- Turns the steered drive unit of a tow tractor.
- It lies between the top of a gearbox and the inner ring of a slewing bearing. The gearbox has a 209.9 mm spigot that passes through; the ring is 270 mm outside.
- Twelve M10 screws on a 235 mm circle, the first at 15°, clamp all three together.
- An ANSI 50 chain (pitch 15.875 mm, 9.5 mm between its inner plates) comes from a 16-tooth sprocket 281 mm away.
- That sprocket's shaft gives 67 N m at peak and turns at 45 rpm. The unit needs at least 280 N m and 55° a second.
- Walls stand 290 mm from the axis.
- It moves slowly, 90° each way, with oil now and then. 40 a year.

Torque asks for a ratio of at least 280 / 67 = 4.2, and speed for no more than 270 / 55 = 4.9. Seventy-two teeth on sixteen give 4.5: 301 N m and 60° a second. The pitch circle is then 364 mm across, well inside the walls.

At full torque the chain pulls 301 / 0.182 = 1,650 N. At ten turns a minute the teeth need no hobbed finish, so the laser cuts them with the outline and all the holes. C45 resists wear better than mild steel. The plate is 7.94 mm thick, which leaves 1.6 mm of play between the chain's inner plates.

The bore is 210.4 mm and slips over the spigot with 0.25 mm a side, so the spigot centres the wheel and the twelve clamped screws carry the torque. Twelve 24 mm holes lie on a 305 mm circle, with 12 mm of metal left under the teeth. The wheel is blackened, which adds no thickness to the clamped faces.

The model, in CadQuery:

```python
"""Chain wheel."""

from math import asin, cos, pi, radians, sin
import cadquery as cq


def polar(r, angle):
    return r * cos(radians(angle)), r * sin(radians(angle))


def circle_of(d, count, start=0, u=0, v=0):
    """Points on a bolt circle."""
    return [(u + a, v + b) for a, b in (polar(d / 2, start + 360 * k / count) for k in range(count))]


MEDIUM = 7.94
CLEAR = {3: 3.4, 4: 4.5, 5: 5.5, 6: 6.6, 8: 9, 10: 11, 12: 13.5, 16: 17.5}  # ISO 273 clearance holes
RING_IN = 210
RING_INNER_HOLES = circle_of(235, 12, 15)
CHAIN_PITCH = 15.875
BIG_TEETH = 72
TOOTH_SEAT, TOOTH_HIGH = 5.2, 4.8


def pitch_radius(teeth):
    return CHAIN_PITCH / 2 / sin(pi / teeth)


def sprocket_outline(teeth):
    """Roller seats on the pitch circle, with flanks struck from the neighbouring seats."""
    seats = [cq.Vector(*polar(pitch_radius(teeth), 360 * k / teeth)) for k in range(teeth)]
    flank = CHAIN_PITCH - TOOTH_SEAT
    rise = asin(TOOTH_HIGH / flank)
    start = seats[0] + (seats[-1] - seats[0]).normalized() * TOOTH_SEAT
    outline = cq.Workplane("XY").moveTo(start.x, start.y)
    for a, b in zip(seats, seats[1:] + seats[:1]):
        along, out = (b - a).normalized(), (a + b).normalized()
        up = [b + (out * sin(t) - along * cos(t)) * flank for t in (0, rise / 2, rise)]
        down = [a + (out * sin(t) + along * cos(t)) * flank for t in (rise, rise / 2, 0)]
        outline = (
            outline
            .threePointArc(a - a.normalized() * TOOTH_SEAT, up[0])
            .threePointArc(up[1], up[2])
            .lineTo(down[0].x, down[0].y)
            .threePointArc(down[1], down[2])
        )
    return outline.close()


result = (
    sprocket_outline(BIG_TEETH)
    .pushPoints([(0, 0)]).circle((RING_IN + 0.4) / 2)
    .pushPoints(RING_INNER_HOLES).circle(CLEAR[10] / 2)
    .pushPoints(circle_of(305, 12)).circle(24 / 2)
    .extrude(MEDIUM)
)
```
